End cap of an outrunner's rotor: it joins shaft, magnet ring and propeller. Peak torque 0.108 N m, thrust 7.9 N upward, up to 51,200 rpm (1960 rpm/V on a full pack of 26.1 V, no propeller). 8,000 a year.

Datum: motor mounting face, z = 0, downward negative; mm.

- Lower bearing: inner ring 3 x 4.3, underside at z = -8.4. It takes the thrust.
- Shaft: 2.996 across, fixed in this part for good. From z = -12.3 it is 2.6 across, down to a shoulder at -12.8, with a 1.5 pilot that goes on through the propeller seat.
- Fixed tube round the shaft: bore 7.2, outside 9, ends at -11.6.
- Windings: between radius 5.8 and 9, down to -13.2. They need air.
- Stator core, fixed: 20 across, down to -11.6.
- Steel ring: bore 22.8, outside 24.8, lower end at -12.9.
- 14 magnets inside that ring: 1.2 thick, upper ends free, lower ends at -11.5, each covering 80% of its pitch.
- Propeller: seat at z = -16.6, 10 across, two M2 screws 5 apart.

Shaft bore and ring seat must run true at 51,200 rpm, so both are turned in one chucking, from 7075-T6 for light weight and sound M2 threads.

A boss 6.2 mm across rises inside the fixed tube to z = -8.4. Its 4.2 mm face bears only on the bearing's inner ring. The 2.98 mm bore grips the shaft 0.016 mm tight. The 22.84 mm spigot is 0.04 mm tight in the steel ring.

Fourteen teeth, 0.8 mm wide, stand on the spigot and space the magnets while their glue sets.

The floor is 1.6 mm thick and 0.6 mm below the windings. Six windows between 2 mm spokes let air through.

The propeller threads are blind, 3.2 mm deep in 3.8 mm holes, so a long screw can't break into the shaft's bore. They lie beside the thin pilot, not the full shaft, which leaves 0.7 mm of wall.

The part in CadQuery (millimetres):

```python
"""Bell cap. Its boss holds the full shaft and bears on the lower bearing; teeth on its spigot space the magnets"""

import math
import cadquery as cq

PITCH = {2: 0.4, 2.5: 0.45, 3: 0.5}
BEARING = (3, 7, 3)
LOW_SEAT = -5.4
BELL_D = 24.8
RING_BORE = 22.8
RING_END = -12.9
POLES = 14
SPIGOT_TOP = -11.5
TOOTH_W, TOOTH_H = 0.8, 1.2  # on the spigot, between the magnets
CAP_BORE, CAP_FLOOR, CAP_FACE, PROP_SEAT, PROP_SEAT_D = 20.6, -13.8, -15.4, -16.6, 10
SPOKES, SPOKE_W, WINDOW = 6, 2, (5.6, 9.8)
BOSS_TOP, BOSS_FACE_D, BOSS_D, BOSS_FOOT = LOW_SEAT - BEARING[2], 4.2, 6.2, (9, -12.2)
SHAFT_FIT, FIT_END, SEAT_D, SHAFT_SEAT = 2.98, -12.3, 2.7, -12.8  # reamed 0.016 tight on the shaft, which stops on the drill's floor
PILOT_HOLE = 1.55
PROP_TAP, PROP_DRILL = 3.2, 3.8
LEAD_IN = 0.3
PROP_SCREW = 2.5
PROP_SCREW_ANGLE = 45


def polar(radius, angle, about=(0, 0)):
    return about[0] + radius * math.cos(math.radians(angle)), about[1] + radius * math.sin(math.radians(angle))


def turned(profile):
    """A solid of revolution about z from corners (r, z)."""
    return cq.Workplane("XZ").polyline(profile).close().revolve(360, (0, 0, 0), (0, 1, 0))


def cap_windows():
    floor = cq.Workplane("XY", origin=(0, 0, CAP_FLOOR))
    depth = PROP_SEAT - CAP_FLOOR
    windows = floor.circle(WINDOW[1]).circle(WINDOW[0]).extrude(depth)
    spoke = floor.rect(BELL_D, SPOKE_W).extrude(depth)
    for k in range(SPOKES // 2):
        windows = windows.cut(spoke.rotate((0, 0, 0), (0, 0, 1), k * 360 / SPOKES))
    return windows.edges("|Z").fillet(1.4)


CAP_OUTSIDE = [(PROP_SEAT_D / 2, PROP_SEAT), (PROP_SEAT_D / 2, CAP_FACE), (10.4, CAP_FACE), (BELL_D / 2, RING_END - 0.5), (BELL_D / 2, RING_END)]
SPIGOT_D = RING_BORE + 0.04
TOOTH_R, TOOTH_TOP = SPIGOT_D / 2 - LEAD_IN, SPIGOT_TOP + TOOTH_H
CAP_BOSS = [(BOSS_FACE_D / 2, BOSS_TOP), (BOSS_FACE_D / 2, BOSS_TOP - 0.3), (BOSS_D / 2, BOSS_TOP - 0.6)]
PROP_SCREWS = [polar(PROP_SCREW, PROP_SCREW_ANGLE + 180 * k) for k in range(2)]


def sleeve(bore, outside, z0, z1):
    return turned([(bore / 2, z0), (outside / 2, z0), (outside / 2, z1), (bore / 2, z1)])


foot_d, foot_z = BOSS_FOOT
teeth = (
    cq.Workplane("XY", origin=(0, 0, SPIGOT_TOP))
    .polarArray(TOOTH_R, 0, 360, POLES)
    .rect(4, TOOTH_W)
    .extrude(TOOTH_H)
    .intersect(sleeve(CAP_BORE, 2 * TOOTH_R, SPIGOT_TOP, TOOTH_TOP))
)
cap = turned([(PILOT_HOLE / 2, PROP_SEAT), *CAP_OUTSIDE, (SPIGOT_D / 2, RING_END), (SPIGOT_D / 2, SPIGOT_TOP - LEAD_IN), (TOOTH_R, SPIGOT_TOP),
              (CAP_BORE / 2, SPIGOT_TOP), (CAP_BORE / 2, CAP_FLOOR), (foot_d / 2, CAP_FLOOR), (foot_d / 2, foot_z), (BOSS_D / 2, foot_z), *CAP_BOSS[::-1],
              (SHAFT_FIT / 2, BOSS_TOP), (SHAFT_FIT / 2, FIT_END), (SEAT_D / 2, FIT_END), (SEAT_D / 2, SHAFT_SEAT), (PILOT_HOLE / 2, SHAFT_SEAT)])
cap = cap.union(teeth).cut(cap_windows())

screws = cq.Workplane("XY", origin=(0, 0, PROP_SEAT)).pushPoints(PROP_SCREWS)
cap = cap.cut(screws.circle(1).extrude(PROP_TAP))
cap = cap.cut(screws.circle(1 - PITCH[2] / 2).extrude(PROP_DRILL))

result = cap
```
